Design the bumper that keeps one propeller of a 20 g indoor quadcopter off walls. Take the motor shaft as axis and the seat on the aircraft's arm as zero height. The propeller is 36.5 mm across, its blades sweep from 6.8 to 8.4 mm and its hub ends at 10.7 mm. A round collar, 8.3 mm across and 3.8 mm high, rises from the seat round the shaft; toward the aircraft's middle the arm climbs above the seat. One 1.4 mm screw, 8 mm outward of the shaft, holds the part. Flat walls can come from 45 degrees to either side of outward, and there the part may reach 30 mm from the shaft. A bump at 1.5 m/s, shared by two guards and stopped within 3.5 mm, peaks near 6.5 N on each. We need 800,000 a year.

An arc is enough, provided it passes 45 degrees on both sides. This one spans 76 degrees each way at 22.9 mm radius, which leaves 3.9 mm between its 1.5 mm rod and the blade tips. It is moulded in PA6, because it should bend in a bump and spring back.

The rod thins to 1.1 mm toward its ends, which rise 7.4 mm and finish in 2.3 mm balls. They are blunt, and they stand 3.1 mm higher than the hub, so an overturned aircraft lands on them.

Two struts, 1.3 mm wide and 1.5 mm high, splay by 14 degrees each. They stay low under the propeller and climb only outside its tips.

The foot is a 1 mm plate with the screw hole and a ring round the collar, with about 0.15 mm of play. The collar takes side loads and the screw holds the plate down. The ring is open toward the middle, where the arm rises.

The model, in CadQuery:

```python
"""Guard. The motor shaft is the z axis and x points outward. Heights count from the floor under the standing aircraft, so the seat on the arm lies at SHOULDER_Z, not at zero."""

import math
import cadquery as cq

COLLAR_R = 4.1
SHOULDER_Z = 15.3
TIP_SCREW = 8
GUARD_R, GUARD_ROD, GUARD_TIP, GUARD_BALL, GUARD_KNUCKLE, GUARD_Z = 22.9, 1.5, 1.1, 2.3, 2, 20.6
GUARD_HALF, GUARD_LEVEL, GUARD_RISE = 76, 26, 7.4  # the arc is level to 26 degrees, then rises and tapers to the balls
RING_R, RING_HALF, PLATE_END, PLATE_SWEEP, PLATE_T = 5.3, 128, 10.3, 0.9, 1
STRUT_AT, STRUT_ANGLE, STRUT_W, STRUT_H, STRUT_KNEE, STRUT_NECK = (2, 3.6), 14, 1.3, 1.5, 16.3, 18.4
SMALL_CLEAR = 1.6


def swung(along, across, angle):
    c, s = math.cos(math.radians(angle)), math.sin(math.radians(angle))
    return along * c - across * s, along * s + across * c


def guard_share(angle):
    """How far a place on the arc lies from its level middle toward the ball."""
    return max(abs(angle) - GUARD_LEVEL, 0) / (GUARD_HALF - GUARD_LEVEL)


def guard_height(angle):
    return GUARD_Z + GUARD_RISE * guard_share(angle) ** 2


def strut_plane(side):
    """The upright plane of one strut: x runs along it, y is the height."""
    way = swung(1, 0, side * STRUT_ANGLE)
    return cq.Plane(origin=(STRUT_AT[0], side * STRUT_AT[1], 0), xDir=(*way, 0), normal=(way[1], -way[0], 0))


def make_guard():
    along = swung(*STRUT_AT, -STRUT_ANGLE)
    reach = math.sqrt(GUARD_R ** 2 - along[1] ** 2) - along[0]
    low, high = GUARD_Z - GUARD_ROD / 2 + 0.08, GUARD_Z + GUARD_ROD / 2 - 0.08
    corner, bore = PLATE_END + PLATE_SWEEP, COLLAR_R + 0.2
    edge = STRUT_AT[1] + (corner - STRUT_AT[0]) * math.tan(math.radians(STRUT_ANGLE))

    angles = [GUARD_HALF * k / 8 for k in range(-8, 9)]
    points = [cq.Vector(*swung(GUARD_R, 0, a), guard_height(a)) for a in angles]
    params = [0.0]
    for start, end in zip(points, points[1:]):
        params.append(params[-1] + (end - start).Length)
    arc = cq.Edge.makeSpline(points, parameters=params)
    sections = []
    for angle, point, param in zip(angles, points, params):
        heading = arc.tangentAt(param, mode="parameter")
        plane = cq.Plane(origin=point, xDir=cq.Vector(0, 0, 1) - heading * heading.z, normal=heading)
        radius = (GUARD_ROD + (GUARD_TIP - GUARD_ROD) * guard_share(angle)) / 2
        sections.append(cq.Workplane(plane).circle(radius).val())
    guard = cq.Workplane(obj=cq.Solid.makeLoft(sections))

    for end, side in ((points[0], -1), (points[-1], 1)):
        plane = cq.Plane(origin=end, xDir=(0, 0, 1), normal=(*swung(1, 0, side * GUARD_HALF), 0))
        guard = guard.union(cq.Workplane(plane).sphere(GUARD_BALL / 2))

    # open ring round the collar, and the plate for the screw
    seat = cq.Workplane("XY", origin=(0, 0, SHOULDER_Z))
    plate = (
        seat.moveTo(corner, -edge)
        .lineTo(STRUT_AT[0], -STRUT_AT[1])
        .lineTo(*STRUT_AT)
        .lineTo(corner, edge)
        .threePointArc((PLATE_END, 0), (corner, -edge))
        .close()
        .extrude(PLATE_T)
    )
    middle, cap = (RING_R + bore) / 2, (RING_R - bore) / 2
    ring = (
        seat.moveTo(*swung(RING_R, 0, -RING_HALF))
        .threePointArc((RING_R, 0), swung(RING_R, 0, RING_HALF))
        .threePointArc(swung(middle, cap, RING_HALF), swung(bore, 0, RING_HALF))
        .threePointArc((bore, 0), swung(bore, 0, -RING_HALF))
        .threePointArc(swung(middle, -cap, -RING_HALF), swung(RING_R, 0, -RING_HALF))
        .close()
        .extrude(PLATE_T)
    )
    guard = guard.union(plate.union(ring))

    outline = [
        (0, SHOULDER_Z),
        (STRUT_KNEE + 0.5, SHOULDER_Z),
        (STRUT_NECK + 0.5, low),
        (reach, low),
        (reach, high),
        (STRUT_NECK - 0.5, high),
        (STRUT_KNEE - 0.5, SHOULDER_Z + STRUT_H),
        (0, SHOULDER_Z + STRUT_H),
        (0, SHOULDER_Z),
    ]
    bends = cq.selectors.BoxSelector((STRUT_KNEE - 1, 0, -1), (STRUT_NECK + 1, 2 * GUARD_Z, 1))
    profile = cq.Sketch().polygon(outline).vertices(bends).fillet(0.6)
    for side in (-1, 1):
        strut = cq.Workplane(strut_plane(side)).placeSketch(profile).extrude(STRUT_W / 2, both=True)
        knuckle = (
            cq.Workplane(strut_plane(side))
            .center(reach, GUARD_Z)
            .transformed(rotate=(0, 0, 180))
            .sphere(GUARD_KNUCKLE / 2)
        )
        guard = guard.union(strut).union(knuckle)

    below = cq.Workplane("XY", origin=(0, 0, SHOULDER_Z - 1))
    guard = guard.cut(below.circle(bore).extrude(3))
    return guard.cut(below.moveTo(TIP_SCREW, 0).circle(SMALL_CLEAR / 2).extrude(3))


result = make_guard()
```
